A robot's link rod swings on a spherical roller bearing at each end. Something must keep each bearing on its pin.

- Pin: 40 mm across, hardened and tempered steel, with an M12 thread in its end face
- The bearing's inner ring, 40 mm bore and about 50 mm over its shoulder, stands 0.05 mm proud of the pin's end at its nominal width of 23 mm
- The ring must be clamped against a shoulder at its other side
- The outer ring and the rod tilt and swing freely, and nothing may touch them
- The screw is an M12 cap screw with an 18 mm head
- Shop air with dust and some oil; 120 a year

A thick disc under the screw's head clamps the ring. I turn it from C45 bar, which is harder than mild steel under a small, highly loaded head, and parts off quickly at this number.

It is 50 mm across. That covers the inner ring's face for nearly 5 mm all round, and ends about level with the ring's shoulder, well short of the moving outer ring. The hole is 13.5 mm, free for M12.

The ring stands 0.05 mm proud only at its full width. A bearing of normal grade may be up to 0.12 mm narrower, and its ring would then lie 0.07 mm below the pin's end, loose under a flat disc. So the disc has a recess over the pin's end, 0.2 mm deep, turned before the disc is parted off. The gap between disc and pin is then 0.05 + 0.2 = 0.25 mm with a ring of full width, and 0.25 - 0.12 = 0.13 mm with the narrowest. The recess is 42 mm across, which clears the pin even when the disc sits 0.75 mm off centre on its screw, and leaves 3.5 mm of flat all round to press on the ring.

At 6 mm thick, the disc dishes a little when the screw is tightened. Until the gap is closed, all the screw's force goes into the ring. Then the disc's middle rests on the pin's end and the pin takes the rest, so the ring stays clamped and the disc can't bend further. If errors of turning in disc and pin took 0.08 mm of the smallest gap, 0.05 mm would be left, and to dish the disc by that much takes about 6 kN. The wider gaps leave it slightly dished for good, so a new bearing gets a new disc. All edges are chamfered by 0.5 mm, but for the recess's rim, which is only deburred.

The model, in FreeCAD:

```python
"""Link pin washer. z runs along the pin from the boss that holds it; the disc lies on the bearing's ring at z = 36.5."""

import FreeCAD as App
import Part
from FreeCAD import Vector

PIVOT_OFF = 25  # from a boss to the middle of its bearing
PIVOT_HEAD_D, PIVOT_HEAD_T = 50, 6
WASHER_RECESS_D, WASHER_RECESS_DEEP = 42, 0.2  # over the pin's end, so that the narrowest ring is clamped too
BEARING_WIDTH = 23  # 22208
SCREW_CLEAR = 13.5  # M12
EDGE = 0.5


def revolved(points):
    """A solid about z through (r, z) points."""
    corners = [Vector(r, 0, z) for r, z in points]
    half = Part.Face(Part.makePolygon(corners + corners[:1]))
    return half.revolve(Vector(0, 0, 0), Vector(0, 0, 1), 360)


EYE_HALF = BEARING_WIDTH / 2
PIVOT_TOP = PIVOT_OFF + EYE_HALF
WASHER_TOP, RECESS_TOP = PIVOT_TOP + PIVOT_HEAD_T, PIVOT_TOP + WASHER_RECESS_DEEP

outer, bore, recess = PIVOT_HEAD_D / 2, SCREW_CLEAR / 2, WASHER_RECESS_D / 2
outside = [
    (outer - EDGE, PIVOT_TOP),
    (outer, PIVOT_TOP + EDGE),
    (outer, WASHER_TOP - EDGE),
    (outer - EDGE, WASHER_TOP),
]
inside = [
    (recess, PIVOT_TOP),
    (recess, RECESS_TOP),
    (bore + EDGE, RECESS_TOP),
    (bore, RECESS_TOP + EDGE),
    (bore, WASHER_TOP - EDGE),
    (bore + EDGE, WASHER_TOP),
]

result = revolved([*outside, *reversed(inside)])
Part.show(result)
```
